An alternator of 810 kVA loses 35 kW as heat. A fan on its shaft must draw air through the machine and throw it out through openings on both sides of the housing. Positions are in mm from the floor of a recess in the steel coupling hub's rear face, toward the alternator.

- The recess is 228 in diameter and 4 deep, with eight M12 threads in its floor on a 190 circle.
- The shaft behind the hub is 155 in diameter.
- Air arrives through a fixed baffle at 118, whose opening is 500 across.
- The housing is 760 across inside.
- Outside a diameter of 240, nothing may stand further forward than 4. Coupling bolts are put in there through the side openings.
- The fan turns at 1,500 rpm and must stay centred as it warms.
- Yearly need: 60.

Air has to turn from axial to radial here, so this is a centrifugal fan: twelve blades on a back plate of 640 diameter. The tip speed is 3.14 x 0.64 x 25 = 50 m/s.

The blades are flat and radial, 8 thick, and stand 95 from the plate. The pull of rotation then acts along their width of 122. One blade weighs 0.25 kg and pulls with 1.5 kN, which bends its root with only about 4 N/mm². They start at radius 190, inside the baffle's opening, and pass the baffle with 7 to spare.

I cast it in aluminium, with a foam pattern that burns away in the sand, because 60 a year would not pay for a die. The boss is then turned and drilled, and the fan balanced.

The spigot is 227.92 across. Aluminium grows more than the steel round it, so the play of 0.08 closes after about 35 K of warming. The plate's front lies at 6.2, clear of the coupling bolts' space. The bore of 160 clears the shaft.

The model, in build123d:

```python
"""Rotor fan. Bolted to the back of the steel coupling hub. Its spigot lies in the hub's recess, and tightens there as it warms.
The recess's floor is at x = 116.2, and the alternator lies toward -x."""

import math
from build123d import *

SAE_FLOOR = 15.7
DISC_T = 1.5
DISCS = 3
HUB_L = 100
HUB_CIRCLE = 190
HUB_SCREWS = 8
HUB_FACE = SAE_FLOOR - DISCS * DISC_T
ROTOR_FAN_X0, ROTOR_FAN_X1, ROTOR_FAN_R = -205, -95, 320
FAN_BOSS_T = 22
FAN_BORE = 160
HUB_RECESS = 228
ADD, CUT = Mode.ADD, Mode.SUBTRACT
X, Y, Z = Vector(1, 0, 0), Vector(0, 1, 0), Vector(0, 0, 1)
WAY = {"X": X, "Y": Y, "Z": Z}
CENTRE = ((0, 0),)


def polar(r, degrees):
    return r * math.cos(math.radians(degrees)), r * math.sin(math.radians(degrees))


def circle_of(d, count, start=0):
    return [polar(d / 2, start + 360 * i / count) for i in range(count)]


def plane_at(axis, at):
    return {"X": Plane.YZ.offset(at), "Y": Plane.XZ.offset(-at), "Z": Plane.XY.offset(at)}[axis]


def outline(plane, corners):
    """A sketch through corners (u, v) or (u, v, radius)."""
    with BuildSketch(plane) as sketch:
        Polygon(*[c[:2] for c in corners], align=None)
        for u, v, r in (c for c in corners if len(c) > 2 and c[2]):
            fillet(sketch.vertices().sort_by_distance((u, v, 0))[0], r)
    return sketch.sketch


def rounds(axis, a, b, d, centres=CENTRE, bore=0, mode=ADD):
    with BuildSketch(plane_at(axis, min(a, b))) as sketch:
        with Locations(*centres):
            Circle(d / 2)
            if bore:
                Circle(bore / 2, mode=CUT)
    extrude(sketch.sketch, abs(b - a), dir=WAY[axis], mode=mode)


def drill(axis, a, b, d, centres=CENTRE):
    rounds(axis, a, b, d, centres, mode=CUT)


def spokes(axis, a, b, r0, r1, w, count, start=0, mode=ADD):
    """Radial ribs or slots, evenly round the axis."""
    with BuildSketch(plane_at(axis, min(a, b))) as sketch:
        with PolarLocations((r0 + r1) / 2, count, start):
            Rectangle(r1 - r0, w)
    extrude(sketch.sketch, abs(b - a), dir=WAY[axis], mode=mode)


def turned(profile, way=X, at=(0, 0, 0), mode=ADD):
    """A profile of (along, radius) or (along, radius, fillet), revolved."""
    plane = Plane(at, x_dir=way, z_dir=Plane(at, z_dir=way).x_dir)
    revolve(outline(plane, profile), Axis(at, way), mode=mode)


FAN_FACE = HUB_FACE - HUB_L - ROTOR_FAN_X0
FAN_SPIGOT = HUB_RECESS - 0.08
ROTOR_FAN_HOLES = circle_of(HUB_CIRCLE, HUB_SCREWS)

plate, back, r, bore = ROTOR_FAN_X1 - ROTOR_FAN_X0, FAN_FACE - FAN_BOSS_T, FAN_SPIGOT / 2, FAN_BORE / 2
with BuildPart() as part:
    turned([(back, bore), (back, r), (plate - 10, r + 40), (plate - 10, ROTOR_FAN_R), (plate, ROTOR_FAN_R), (plate, r, 1.5), (FAN_FACE - 0.8, r), (FAN_FACE, r - 0.8), (FAN_FACE, bore)])
    spokes("X", 5, plate - 5, 190, ROTOR_FAN_R - 8, 8, 12, 15)
    fillet([e for e in part.edges().filter_by(GeomType.LINE) if abs(e.center().X - plate + 10) < 0.01], 4)
    drill("X", back, FAN_FACE, 13.5, ROTOR_FAN_HOLES)

result = part.part
```
